In a robot's shoulder a servo motor plugs into a reducer through the housing wall. The motor's shaft is too long to sit directly on the wall, and this part makes up the difference.

Datum: the housing's motor face.
- The reducer's rear lies 20 mm inside the housing from that face. The shaft, 40 mm long, must end 4 mm before it.
- Housing: 95 mm bore, with an O-ring round it in the face; four M8 threads, 13 mm deep, on a 130 mm circle.
- Motor: 110 mm square flange, 95 mm pilot 5 mm long, screws as the threads. It weighs 6.2 kg and is 170 mm long.
- A gear hub 30 mm across passes through the middle.
- The recess round the face is 158 mm across.
- Grease stands inside and must not leak.
- The shoulder swings at up to 190°/s.
- Annual need: 80.

Thickness follows from the shaft: 40 + 4 − 20 = 24 mm. Everything else copies the motor's joint, once as a plug and once as a socket.

Toward the housing a spigot 4 mm long enters the 95 mm bore with 0.04 mm of play. Toward the motor a 95 mm seat takes the pilot. It is 7 mm deep for a 5 mm pilot, so the flange always lands first. A shallow recess round this seat holds a second O-ring, since the grease now reaches the motor's face too.

The part moves with the arm, so it is aluminium 6061, turned from thick tube with spigot and seat on one axis. A bore of 79 mm clears the gear's hub and leaves 8 mm of wall in the spigot.

The outside is 150 mm: it covers the 130 mm screw circle and stays 4 mm clear of the recess. Four 9 mm holes let the motor's own screws run through into the housing, so the spacer needs none.

The part in build123d (millimetres):

```python
"""J2 motor spacer."""

import math
from typing import NamedTuple
from build123d import *

PITCH = {3: 0.5, 4: 0.7, 5: 0.8, 6: 1, 8: 1.25, 10: 1.5, 12: 1.75, 16: 2, 20: 2.5}
TAP_DRILL = {3: 2.5, 4: 3.3, 5: 4.2, 6: 5, 8: 6.8, 10: 8.5, 12: 10.2, 16: 14, 20: 17.5}
CLEARANCE = {3: 3.4, 4: 4.5, 5: 5.5, 6: 6.6, 8: 9, 10: 11, 12: 13.5, 16: 17.5, 20: 22, 24: 26}
COUNTERBORE = {3: 6.5, 4: 8, 5: 10, 6: 11, 8: 15, 10: 18, 12: 20, 16: 26, 20: 33}
COUNTERSINK = 2.3  # times the screw, ISO 10642
SLIP = 0.04
LEAD_IN = 0.5
WAYS = {"+X": (1, 0, 0), "-X": (-1, 0, 0), "+Y": (0, 1, 0), "-Y": (0, -1, 0), "+Z": (0, 0, 1), "-Z": (0, 0, -1)}


def facing(way, x=0, y=0, z=0):
    """The plane through a point that looks along an axis."""
    return Plane((x, y, z), x_dir=(0, 1, 0) if "X" in way else (1, 0, 0), z_dir=WAYS[way])


def polar(radius, angle):
    return radius * math.cos(math.radians(angle)), radius * math.sin(math.radians(angle))


def circle_of(diameter, count, start=None):
    start = 180 / count if start is None else start
    return [polar(diameter / 2, start + 360 * k / count) for k in range(count)]


class Holes(NamedTuple):
    """Like holes in one face. m: their screw; sink: the depth of their counterbore."""
    kind: str
    on: Plane
    at: list
    d: float
    depth: float
    through: bool = True
    m: int = 0
    sink: float = 0


def clear(on, at, m, depth, sink=0):
    return Holes("drilled", on, at, CLEARANCE[m], depth, True, m, sink)


class Servo(NamedTuple):
    """AC servo motor with a 24 V brake and an absolute encoder; the flange face is z = 0."""
    name: str
    side: float
    length: float
    pilot: float
    boss: float
    circle: float
    m: int
    shaft: float
    shaft_length: float
    end_m: int
    plug: float
    leads: tuple
    grams: float
    stack: str = ""


class Reducer(NamedTuple):
    """Reducer with its own output bearing; the case's mounting face is z = 0. spur: the module, the two tooth counts and the width of its first stage."""
    name: str
    flange: float
    spigot: float
    thick: float
    back: float
    circle: float
    m: int
    count: int
    hub: float
    hub_back: float
    front: float
    hub_circle: float
    hub_m: int
    bore: float
    grams: float
    spur: tuple = ()


SERVO_110 = Servo("AC servo motor 1.5 kW 400 V 4.8 Nm, 110 flange, with 24 V brake and absolute encoder", 110, 170, 95, 5, 130, 8, 19, 40, 6, 20, (8, 4), 6200)
J2_GEAR = Reducer("cycloidal reducer size 42N, 126:1, 412 Nm", 159, 134, 24, 18, 147, 6, 12, 118, 7, 46, 92, 10, 32, 6300, (1, 16, 50, 8))
INPUT_WEB = 4
PILOT_DEPTH = 4
SEAL_GROOVE = (2.6, 1.6)  # wide, deep: the cord is squeezed by a fifth
ARM_Y = 80  # the upper arm's inner face
J2_SPACER = 150


def outline(points, mode=Mode.ADD):
    """In a sketch: a polygon; a third number rounds that corner."""
    with BuildSketch(mode=Mode.PRIVATE) as shape:
        Polygon(*[p[:2] for p in points], align=None)
        for x, y, radius in (p for p in points if len(p) > 2):
            fillet(shape.vertices().sort_by_distance((x, y, 0))[0], radius)
    face = shape.sketch.face()
    return add(face if face.normal_at().Z > 0 else -face, mode=mode)


def turned(points, on=Plane.XY, mode=Mode.ADD):
    """Revolves an outline of (radius, height) about the plane's normal."""
    with BuildSketch(Plane(on.origin, on.x_dir, -on.y_dir), mode=Mode.PRIVATE) as section:
        outline(points)
    return revolve(section.sketch, Axis(on.origin, on.z_dir), mode=mode)


def drill_depth(holes):
    """How deep the drill's full diameter goes: on past a blind thread or reamed hole."""
    return holes.depth + (0 if holes.through else 3 * PITCH[holes.m] if holes.kind == "tapped" else 1)


def drill_size(holes):
    return {"tapped": TAP_DRILL.get(holes.m), "reamed": holes.d - 0.15}.get(holes.kind, holes.d)


def drill(*patterns):
    for h in patterns:
        r, core = h.d / 2, drill_size(h) / 2
        mouth = [(r + LEAD_IN, 0), (r, -LEAD_IN)] if h.kind == "seat" else [(r, 0)]
        if h.sink:
            mouth = [(COUNTERBORE[h.m] / 2, 0), (COUNTERBORE[h.m] / 2, -h.sink), (r, -h.sink)]
        if h.kind == "countersunk":
            mouth = [(COUNTERSINK * h.m / 2, 0), (r, r - COUNTERSINK * h.m / 2)]
        floor, point = [(r, -h.depth), (0, -h.depth)], (0, -drill_depth(h) - core * math.tan(math.radians(20)))
        if not h.through and h.kind == "tapped":
            floor = [(r, -h.depth), (core, -h.depth), (core, -drill_depth(h)), point]
        if not h.through and h.kind == "reamed":
            floor = [(r, -drill_depth(h)), point]
        cutter = turned([(0, 0), *mouth, *floor], mode=Mode.PRIVATE)
        with Locations(*[h.on.location * Pos(*p) for p in h.at]):
            add(cutter, mode=Mode.SUBTRACT)


def servo_points(servo):
    return circle_of(servo.circle, 4)


J2_MOUNT_Y = ARM_Y + PILOT_DEPTH - J2_GEAR.front
J2_SPACER_THICK = SERVO_110.shaft_length + INPUT_WEB - (J2_MOUNT_Y - J2_GEAR.back)


def spacer_outline(servo, d, thick):
    r, pilot, spigot, c, (wide, deep) = d / 2, servo.pilot / 2, (servo.pilot - SLIP) / 2, LEAD_IN, SEAL_GROOVE
    bore, floor = pilot - 8, thick - servo.boss - 2
    return [(bore, -PILOT_DEPTH), (spigot - c, -PILOT_DEPTH), (spigot, c - PILOT_DEPTH), (spigot, 0), (r - c, 0), (r, c), (r, thick - c), (r - c, thick),
            (pilot + wide, thick), (pilot + wide, thick - deep), (pilot, thick - deep), (pilot, floor), (bore, floor)]


def spacer_screws(servo, thick):
    return clear(facing("+Z", z=thick), servo_points(servo), servo.m, thick)


servo = SERVO_110
d = J2_SPACER
thick = J2_SPACER_THICK

with BuildPart() as spacer:
    turned(spacer_outline(servo, d, thick))
    drill(spacer_screws(servo, thick))

result = spacer.part
```
